When a 24 g toy quadcopter drifts into a wall, something other than its rotors should touch first. One guard is wanted per motor, 800,000 a year. Datum: the motor's axis and the level seam of the two shells; x points outward.

- Rotor: 39 mm across, its blades at least 7.5 mm above the seam.
- The guard must stand at least 5 mm beyond the rotor toward any flat wall that faces within 45° of x, and stay within 34 mm of the axis.
- Motor can: 6.0 mm across, upright through the seam.
- Round the can the shells leave a seat 7.46 mm across, from 0.7 mm below the seam to 1.1 mm above.
- On the inner side (-x) the lower shell has a channel 1.8 mm wide for wires; its top 0.7 mm is free.
- The pod is 8.5 mm across, and its wall can be notched above the seam.
- On the pod's outer side (+x) sits a round cap, 5.7 mm across and centred on the seam, which reaches 7.4 mm from the axis.
- It must keep its direction, and spring back after a 1.5 m fall.

Polypropylene bends and returns, and it is light, so the guard is one injection moulding of collar, two struts and a bow.

The collar fills the seat: 7.36 mm outside and 1.8 mm high. Its 5.94 mm bore grips the can by 0.06 mm, and the closed shells then lock it in. A key 1.7 mm wide drops into the top of the wire channel and stops it turning.

The struts leave just above the seam and rise to the bow, 3.5 mm above it and well under the blades. They spread from the collar, so a blow on one end of the bow meets a triangle.

The bow is 1.2 mm thick and 2.2 mm high. Its 36 mm radius is flatter than a circle about the motor, which carries its ends out toward the sides. Its crown reaches 26.1 mm, or 6.6 mm beyond the rotor. Recovery after a fall is to be tested.

CAD program (CadQuery, mm):

```python
"""Guard. The motor's axis is z, measured from the floor; the seam is at z = 14.2."""

import cadquery as cq

SEAM = 14.2  # the two shells meet here
SHUT_OFF = 3  # degrees; the key's sides lean by three times this
PLAY = 0.1  # in all, between the key and the sides of the wire channel
UP, DOWN = 1, -1
MOTOR_D = 6
LEAD_IN = 0.3
MOUTH_W = 1.8  # width of the wire channel
COLLAR_D, COLLAR_GRIP = 7.36, 0.06  # both struts grow from a collar that is pressed on the 6 mm can
COLLAR_H = {UP: 1.1, DOWN: 0.7}  # how far it reaches into each shell
KEY_L = 0.8  # the collar's key drops into the top of the wire channel, and sets the guard's direction
STRUT_ROOT, STRUT_END = (0.7, 3.1), (23.3, 12.1)
STRUT_ROWS = [(0, 1.3, 1.9), (0.16, 1.3, 1.9), (1, 1.7, 1.3)]  # share of the length, width, height
STRUT_Z = SEAM + 0.85  # level inside the pod, then rising to the bow
BOW_R, BOW_CROWN, BOW_HALF_ANGLE = 36, 25.5, 27.5
BOW_Z, BOW_T, BOW_H, BOW_END_SLANT = 17.7, 1.2, 2.2, 15


def turned(*profile):
    """The solid that a profile of (radius, z) points sweeps about z."""
    return cq.Workplane("XZ").polyline(profile).close().revolve(360, (0, 0, 0), (0, 1, 0))


def on_strut(share, hand):
    """The upright plane across a guard's strut, at that share of its length."""
    root = cq.Vector(STRUT_ROOT[0], hand * STRUT_ROOT[1], 0)
    end = cq.Vector(STRUT_END[0], hand * STRUT_END[1], 0)
    spot, way = root + (end - root) * share, (end - root).normalized()
    rise = max(share - STRUT_ROWS[1][0], 0) / (1 - STRUT_ROWS[1][0])
    return cq.Plane(
        origin=(spot.x, spot.y, STRUT_Z + (BOW_Z - STRUT_Z) * rise),
        xDir=(-way.y, way.x, 0),
        normal=(way.x, way.y, 0),
    )


bow_centre = BOW_CROWN - BOW_R

# the bow: round outside and inside, flat above and below, its ends cut on a slant
bow_profile = cq.Sketch().ellipse(BOW_T / 2, BOW_H / 2 + 0.25).rect(BOW_T * 2, BOW_H, mode="i")
guard = (
    cq.Workplane("XZ", origin=(BOW_CROWN, 0, BOW_Z))
    .placeSketch(bow_profile)
    .revolve(2 * BOW_HALF_ANGLE + 4, (-BOW_R, 0, 0), (-BOW_R, 1, 0))
    .rotate((bow_centre, 0, 0), (bow_centre, 0, 1), -BOW_HALF_ANGLE - 2)
)
for hand in (-1, 1):
    end = (
        cq.Location((bow_centre, 0, BOW_Z), (0, 0, 1), hand * BOW_HALF_ANGLE)
        * cq.Location((BOW_R, 0, 0), (1, 0, 0), -hand * BOW_END_SLANT)
        * cq.Location((0, hand * 2, 0))
    )
    guard = guard.cut(cq.Workplane(cq.Plane(end)).box(4, 4, 2 * BOW_H))

for hand in (-1, 1):
    sections = [
        cq.Workplane(on_strut(share, hand)).ellipse(width / 2, height / 2).val()
        for share, width, height in STRUT_ROWS
    ]
    guard = guard.union(cq.Workplane(obj=cq.Solid.makeLoft(sections, True)))
guard = guard.cut(cq.Workplane("XY", origin=(0, 0, SEAM)).rect(100, 100).extrude(-5))

# the collar is shut in between the shells
outer, bore = COLLAR_D / 2, (MOTOR_D - COLLAR_GRIP) / 2
top, foot = SEAM + COLLAR_H[UP], SEAM - COLLAR_H[DOWN]
collar = turned(
    (0, foot), (outer - 0.15, foot), (outer, foot + LEAD_IN), (outer, top - LEAD_IN / 2), (outer - 0.1, top), (0, top)
)
key = (
    cq.Workplane(cq.Plane(origin=(-outer, 0, SEAM), xDir=(1, 0, 0), normal=(0, 0, -1)))
    .rect(2 * KEY_L, MOUTH_W - PLAY)
    .extrude(SEAM - foot, taper=3 * SHUT_OFF)
)
can = turned((0, foot), (bore + 0.15, foot), (bore, foot + LEAD_IN), (bore, BOW_Z), (0, BOW_Z))

result = guard.union(collar).union(key).cut(can)
```
